We need the upper shell of a car servo; it also carries the mounting. In mm from the body's centre and base: it meets a 40.8 by 20 case at z 13.4, over a 38.44 by 17.64 spigot, with four 2 mm screws from below at (±17.8, ±7.4). A 10 by 2.5 bearing at (-11.1, 0), underside z 23.5, pushes sideways with 162 N; a 5.3 shaft, with a 5.9 spline at its top that the case is lowered over, passes up through a 1 mm O-ring. Pins of 1.2, 1.2, 1.5 and 2.0 end by z 27, at (6.24, 3.90), (5.32, -3.10), (-0.98, -2.88) and (-2.26, 3.75), within 0.06. Gears reach z 25.2. The shaft's 2 mm lug, 6.8 long, z 18.3 to 22, needs stopping 90° either side of -x at 0.84 N m. Grommets with 4.3 necks sit on 50 by 10, underside z 18; the chassis opening is 41.3 by 20.5. Outdoors, 30,000 yearly.

Mounting loads, bearing and pin ends all meet here, so I want a stiff moulding: PA6-GF30 with side walls of 1.15 mm. The mould parts along the seam and steps up under the tabs.

The general ceiling is at z 25.5, but the pins go on to z 27. Two of them end under a raised cap that tops out at z 28.5. The other two get round bosses on the outside, so the top around them can stay at z 26.9.

The bearing seat opens downward, with an O-ring gland of 6.9 mm above it: on a 5.3 shaft that leaves 0.8 mm for the 1 mm cord. Two blocks hang from the ceiling with their faces 1 mm past the shaft's axis, which is half the lug's width, so the lug lands flat at 90 degrees.

The tabs are 2.6 mm thick, each backed by a sloping rib. Slots of 2.3 mm open the grommet holes to the ends, so that grommets slip in. Screws form their own thread in 1.55 mm pilots.

The model, in CadQuery:

```python
"""Top case."""

import math
import cadquery as cq

CASE_L, CASE_W, CASE_R = 40.8, 20.0, 0.9
HIGH_SEAM = 13.4
TOP_Z = 26.4
CAP_Z = 28.5
DRAFT, SEAM_BREAK, EDGE_R, LEAD_IN = 0.5, 0.1, 0.4, 0.3
OUTPUT = (-11.1, 0.0)
PLATEAU_R, PLATEAU_Z, CAP_LEAN = 9.0, 26.9, 15
RINGS = ((13.4, 27.6), (10.0, 28.1))  # diameter, top
PIN_BOSS_D, PIN_BOSS_Z, STEP_R = 4.1, 27.7, 0.35
CAP_X, CAP_L, CAP_R = 10.2, 14.4, 1.2
RECESS_L, RECESS_W, RECESS_R, RECESS_Z = 11.0, 14.9, 0.8, 28.1
TAB_L, TAB_W, TAB_R, TAB_Z, TAB_T = 55.0, 18.6, 1.0, 18.0, 2.6
MOUNT_L, MOUNT_W, MOUNT_D, MOUNT_SLOT, PRONG_R, BLEND_R = 50.0, 10.0, 4.3, 2.3, 0.3, 0.25
RIB_W, RIB_END, RIB_Z, RIB_SLOPE, RIB_R = 2.6, 26.4, 23.0, 18, 1.1
SHELL = 1.15
WALL = 1.0
CEILING_Z = 25.5
CAP_CEILING_Z = 26.9
CORNER_R, ROOT_R = 0.5, 0.3
INSIDE_L, INSIDE_W = CASE_L - 2 * SHELL, CASE_W - 2 * SHELL
SHAFT_GLAND_D = 6.9
SHAFT_GLAND_Z = 27.3
SHAFT_HOLE_D = 6.2
SCREW_X = 17.8
SCREW_Y = 7.4
SCREW_PILOT = 1.55
BOSS_D = 3.6
SCREWS = [(sx * SCREW_X, sy * SCREW_Y) for sx in (-1, 1) for sy in (-1, 1)]
MOTOR = (10.6, 0.0)
SHIFT = 0.35
END_FLOAT = 0.15
THRUST_PLAY = 0.05
MODULE, LAST_MODULE = 0.3, 0.4
MESHES = (  # module, pinion's teeth, wheel's teeth, shift
    (MODULE, 10, 29, SHIFT),  # motor to first gear
    (MODULE, 13, 34, SHIFT),  # first to second
    (MODULE, 10, 32, SHIFT),  # second to third
    (MODULE, 14, 31, SHIFT),  # third to fourth
    (LAST_MODULE, 10, 38, SHIFT),  # fourth to output
)
PINION_Z = ((21.2, 23.2), (21.9, 25.2), (21.8, 25.2), (18.6, 23.8), (14.2, 21.5))  # motor, first to fourth gear
WHEEL_Z = (None, (21.9, 22.9), (24.2, 25.2), (21.9, 23.8), (18.7, 21.5), (14.3, 18.3))  # first to fourth gear, output; 0.4 apart where they overlap
PINS = (None, (1.2, 7, 20.0), (1.2, 7, 20.0), (1.5, 12, 14.9), (2.0, 16, 10.9))  # diameter, length, lower end; a push fit at both ends
FOURTH_ANGLE, THIRD_ANGLE, SECOND_ANGLE = 23, -79, -2  # the way to each pin from the shaft that it drives
CENTRES = [m * (pinion + wheel) / 2 for m, pinion, wheel, _ in MESHES]


def polar(start, length, angle):
    return (start[0] + length * math.cos(math.radians(angle)), start[1] + length * math.sin(math.radians(angle)))


def heading(a, b):
    return math.degrees(math.atan2(b[1] - a[1], b[0] - a[0]))


FOURTH = polar(OUTPUT, CENTRES[4], FOURTH_ANGLE)
THIRD = polar(FOURTH, CENTRES[3], THIRD_ANGLE)
SECOND = polar(THIRD, CENTRES[2], SECOND_ANGLE)
SPAN = math.dist(SECOND, MOTOR)
FIRST = polar(SECOND, CENTRES[1], heading(SECOND, MOTOR) + math.degrees(math.acos((CENTRES[1] ** 2 + SPAN**2 - CENTRES[0] ** 2) / (2 * CENTRES[1] * SPAN))))
SHAFTS = (MOTOR, FIRST, SECOND, THIRD, FOURTH, OUTPUT)
LUG_T = 2.0
STOP_BLOCK_T = 2.8
STOP_BLOCK_Z = 18.7
BEARING = (6, 10, 2.5)
RING_T = 0.5
BEARING_RELIEF = 0.2
UPPER_BEARING_Z = 23.5
SLOPE = math.tan(math.radians(DRAFT))


def level(z, place=(0, 0)):
    return cq.Workplane("XY", origin=(*place, z))


def rounded(length, width, r):
    return cq.Sketch().rect(length, width).vertices().fillet(r)


def drafted(low, high, z0, z1):
    """Joins an outline at z0 to its leaned-in or leaned-out copy at z1."""
    return level(z0).placeSketch(low, high.moved(cq.Location((0, 0, z1 - z0)))).loft(ruled=True)


def rounds(places, d, z0, z1):
    """Plain round pads, or holes, between two heights."""
    return level(z0).pushPoints(places).circle(d / 2).extrude(z1 - z0)


def cones(places, low_r, high_r, z, height):
    return level(z).pushPoints(places).eachpoint(lambda loc: cq.Solid.makeCone(low_r, high_r, height).moved(loc))


def bosses(places, d, root, tip):
    """Drafted bosses, or cored holes, d across at the tip."""
    radii = (d / 2 + abs(tip - root) * SLOPE, d / 2)
    return cones(places, *(radii if tip > root else radii[::-1]), min(root, tip), abs(tip - root))


def lead_ins(places, d, z, size=LEAD_IN):
    """Chamfers for the mouths of holes that run up from z."""
    return cones(places, d / 2 + size, d / 2, z, size)


def tip_d(module, teeth, shift):
    return module * (teeth + 2 + 2 * shift)


def wheel_d(gear):
    module, _, teeth, shift = MESHES[gear - 1]
    return tip_d(module, teeth, -shift)


def room_outline(length, width, post_d, corner_r):
    """The inside of a case piece, between its corner columns."""
    a, b = length / 2, width / 2
    x, y = SCREW_X - post_d / 2, SCREW_Y - post_d / 2
    points = [(a, -y), (a, y), (x, y), (x, b), (-x, b), (-x, y), (-a, y), (-a, -y), (-x, -y), (-x, -b), (x, -b), (x, -y), (a, -y)]
    return (
        cq.Sketch()
        .polygon(points)
        .vertices()
        .filter(lambda v: abs(abs(v.X) - x) < 1e-3 and abs(abs(v.Y) - y) < 1e-3)
        .fillet(post_d / 2)
        .reset()
        .vertices()
        .filter(lambda v: abs(abs(v.X) - a) < 1e-3 or abs(abs(v.Y) - b) < 1e-3)
        .fillet(corner_r)
        .reset()
    )


def make_tab_rib():
    above = level(RIB_Z, (CASE_L / 2, 0)).transformed(rotate=(0, RIB_SLOPE, 0)).rect(TAB_L, TAB_L).extrude(TAB_L)
    return (
        level(TAB_Z + EDGE_R, (CASE_L / 2, 0))
        .slot2D(2 * (RIB_END - CASE_L / 2), RIB_W)
        .extrude(TOP_Z - TAB_Z)
        .cut(above)
        .faces(">Z")
        .edges()
        .fillet(RIB_R)
    )


tab_top, under_tab = TAB_Z + TAB_T, (TAB_Z - HIGH_SEAM) * SLOPE
_, seat_d, seat_w = BEARING
seat_top = UPPER_BEARING_Z + seat_w + END_FLOAT

# Shell: the sides lean in from the seam, the ends from the tabs' undersides
waist = rounded(CASE_L, CASE_W - 2 * under_tab, CASE_R)
case = (
    drafted(rounded(CASE_L - 2 * under_tab, CASE_W, CASE_R), waist, HIGH_SEAM, TAB_Z)
    .union(level(TAB_Z).placeSketch(waist).extrude(TOP_Z - TAB_Z, taper=DRAFT))
    .faces(">Z")
    .edges()
    .fillet(EDGE_R)
    .faces("<Z")
    .edges()
    .chamfer(SEAM_BREAK)
)

# Tabs with their open holes and ribs
tabs = (
    level(TAB_Z)
    .rect(TAB_L, TAB_W)
    .extrude(TAB_T)
    .edges("|Z")
    .fillet(TAB_R)
    .cut(level(TAB_Z).rarray(MOUNT_L, MOUNT_W, 2, 2).circle(MOUNT_D / 2).extrude(TAB_T))
    .cut(level(TAB_Z).rarray(TAB_L, MOUNT_W, 2, 2).rect(TAB_L - MOUNT_L, MOUNT_SLOT).extrude(TAB_T))
    .edges("|Z")
    .filter(lambda e: abs(abs(abs(e.Center().y) - MOUNT_W / 2) - MOUNT_SLOT / 2) < 1e-3)
    .fillet(PRONG_R)
    .faces(">Z")
    .edges()
    .fillet(BLEND_R)
)
rib = make_tab_rib()
tabs = tabs.union(rib).union(rib.rotate((0, 0, 0), (0, 0, 1), 180))


def at_rib_foot(edge):
    box, centre = edge.BoundingBox(), edge.Center()
    flat = abs(box.zmin - tab_top) < 1e-3 and abs(box.zmax - tab_top) < 1e-3
    return flat and abs(centre.y) < RIB_W and abs(centre.x) <= RIB_END


case = case.union(tabs.edges().filter(at_rib_foot).fillet(BLEND_R))

# Plateau, label cap, shaft rings and pin bosses
sunk = TOP_Z - EDGE_R
foot_r = PLATEAU_R + EDGE_R * math.tan(math.radians(CAP_LEAN))
plateau = (
    level(sunk)
    .moveTo(OUTPUT[0], -foot_r)
    .lineTo(CAP_X, -foot_r)
    .lineTo(CAP_X, foot_r)
    .lineTo(OUTPUT[0], foot_r)
    .threePointArc((OUTPUT[0] - foot_r, 0), (OUTPUT[0], -foot_r))
    .close()
    .extrude(PLATEAU_Z - sunk, taper=CAP_LEAN)
    .faces(">Z")
    .edges()
    .fillet(STEP_R)
)
cap = (
    level(sunk, (CAP_X, 0))
    .placeSketch(rounded(CAP_L, 2 * foot_r, CAP_R))
    .extrude(CAP_Z - sunk, taper=CAP_LEAN)
    .faces(">Z")
    .edges()
    .fillet(EDGE_R)
    .cut(level(RECESS_Z, (CAP_X, 0)).placeSketch(rounded(RECESS_L, RECESS_W, RECESS_R)).extrude(CAP_Z - RECESS_Z))
)
case = case.union(plateau).union(cap)
for place, d, top in (*[(OUTPUT, d, z) for d, z in RINGS], *[(pin, PIN_BOSS_D, PIN_BOSS_Z) for pin in (THIRD, FOURTH)]):
    case = case.union(bosses([place], d, TOP_Z, top).faces(">Z").edges().fillet(STEP_R))

# Gear room
lean = (CEILING_Z - HIGH_SEAM) * SLOPE
room = drafted(
    room_outline(INSIDE_L, INSIDE_W, BOSS_D, CORNER_R),
    room_outline(INSIDE_L - 2 * lean, INSIDE_W - 2 * lean, BOSS_D + 2 * lean, CORNER_R - lean),
    HIGH_SEAM,
    CEILING_Z,
)
under_cap = (
    level(CEILING_Z, (CAP_X, 0))
    .placeSketch(rounded(RECESS_L, 2 * (PLATEAU_R - WALL), CAP_R + ROOT_R))
    .extrude(CAP_CEILING_Z - CEILING_Z, taper=CAP_LEAN)
)
case = (
    case.cut(room.faces(">Z").edges().fillet(ROOT_R))
    .cut(under_cap.faces(">Z").edges().fillet(ROOT_R))
    .cut(bosses(SCREWS, SCREW_PILOT, HIGH_SEAM, CEILING_Z - WALL))
    .cut(lead_ins(SCREWS, SCREW_PILOT, HIGH_SEAM))
)

# Bearing boss, the two blocks that stop the output, and the pin supports
third_wheel_way = (  # the bearing boss is cut back where the third wheel passes
    level(WHEEL_Z[3][1] + 2 * END_FLOAT, OUTPUT)
    .transformed(rotate=(0, 0, heading(OUTPUT, THIRD)))
    .center(seat_d / 2, 0)
    .rect(seat_d, seat_d / 2)
    .extrude(-seat_w)
)
case = case.union(bosses([OUTPUT], seat_d + 2 * WALL, CEILING_Z, UPPER_BEARING_Z).cut(third_wheel_way))

stop_x = OUTPUT[0] + (LUG_T + STOP_BLOCK_T) / 2
stop_l = (CASE_W - SHELL - seat_d) / 2
spread = 2 * (CEILING_Z - STOP_BLOCK_Z) * SLOPE
stop = drafted(
    cq.Sketch().rect(STOP_BLOCK_T, stop_l),
    cq.Sketch().rect(STOP_BLOCK_T + spread, stop_l + spread),
    STOP_BLOCK_Z,
    CEILING_Z,
)
for side in (1, -1):
    case = case.union(stop.translate((stop_x, side * (seat_d / 2 + END_FLOAT + stop_l / 2), 0)))
case = case.cut(bosses([(stop_x, side * (INSIDE_W / 2 - WALL * 2 / 3)) for side in (-1, 1)], WALL, STOP_BLOCK_Z, CEILING_Z))

for gear in (1, 2):
    case = case.union(bosses([SHAFTS[gear]], PINS[gear][0] + 2 * WALL, CAP_CEILING_Z, PINION_Z[gear][1] + END_FLOAT))

# the fourth pin's boss is cut back where the third wheel passes
case = case.union(
    bosses([FOURTH], PINS[4][0] + 2 * WALL, CEILING_Z, PINION_Z[4][1] + END_FLOAT).cut(
        bosses([THIRD], wheel_d(3) + 2 * THRUST_PLAY + END_FLOAT, PINION_Z[4][1], CEILING_Z)
    )
)
case = case.cut(lead_ins([THIRD], PINS[3][0], CEILING_Z))

# the third pin's boss is cut back where the second wheel passes
second_wheel_way = level(CEILING_Z + LEAD_IN, (THIRD[0] + BOSS_D / 2, THIRD[1])).rect(BOSS_D, 2 * BOSS_D).extrude(-BOSS_D)
case = case.union(bosses([THIRD], BOSS_D, CEILING_Z + LEAD_IN, PINION_Z[3][1] + END_FLOAT).cut(second_wheel_way))

for gear in (1, 2, 3, 4):
    d, length, foot = PINS[gear]
    mouth = PINION_Z[gear][1] + END_FLOAT
    case = case.cut(rounds([SHAFTS[gear]], d, mouth, foot + length + END_FLOAT)).cut(lead_ins([SHAFTS[gear]], d, mouth))

# Bearing seat, O-ring gland and shaft hole
case = (
    case.cut(rounds([OUTPUT], seat_d, UPPER_BEARING_Z, seat_top))
    .cut(lead_ins([OUTPUT], seat_d, UPPER_BEARING_Z))
    .cut(rounds([OUTPUT], seat_d - 2 * RING_T, seat_top, seat_top + BEARING_RELIEF))
    .cut(rounds([OUTPUT], SHAFT_GLAND_D, seat_top, SHAFT_GLAND_Z))
    .cut(lead_ins([OUTPUT], SHAFT_GLAND_D, seat_top + BEARING_RELIEF, BEARING_RELIEF))
    .cut(rounds([OUTPUT], SHAFT_HOLE_D, seat_top, CAP_Z))
)

result = case
```
